The innermost drive shaft in a robot's forearm is welded up from turned end pieces, a turned middle piece and two equal lengths between them. Choose those lengths.

Each bridges a gap of 750.5 mm. The turned pieces enter it by 12 mm at both ends and will be made to suit its bore. Bearings carry the finished shaft near its ends and at its middle, about 840 mm apart. The middle one has a 30 mm bore and must slide along the outside from the front. The next shaft out has a bore of 37 mm.

Torque is 11 N m rated and 28 at the peak, at up to 2,470 rpm. A 57:1 reducer follows, so some wind-up is allowed. The shaft runs dry. With two in each robot, we need 3,000 a year.

Speed decides this more than strength. A tube has far more stiffness for its mass than a bar, and the 30 mm bearing sets how large it can be. I take drawn S355 tube of 28.575 mm with a 1.5 mm wall. The bearing slides over it with 1.4 mm to spare.

- Whirl: pinned at 840 mm, the tube alone would whirl at about 6,600 rpm. The real figure is lower, because its middle bearing sits in another shaft that also bends.
- Strength: 28 N m gives 28,000 × 14.3 / 23,450 = 17 MPa of shear.
- Wind-up: both lengths together twist 1.3° at the peak, or 0.02° after the reducer.

S355 welds without preheating at this wall. The piece is sawn square to 750.5 mm and needs no other work: the turned pieces centre in its bore, and the shaft is straightened after welding.

The model, in OpenSCAD:

```openscad
// J6 drive shaft.

$fn = 96;

FOREARM = 1730;  // elbow to the wrist centre
TAIL = -288;
d = 28.575;
wall = 1.5;
SPOOL = 90;
TUBE_START = 54;
J6_TAIL = 355;
SOFT_NECK = 16;  // between the weld and the hardened spline
COUPLING_Z = FOREARM - J6_TAIL - 2 - SOFT_NECK - TAIL;
TUBE_LENGTH = (COUPLING_Z - TUBE_START - SPOOL) / 2;

linear_extrude(TUBE_LENGTH)
    difference() {
        circle(d = d);
        circle(d = d - 2 * wall);
    }
```
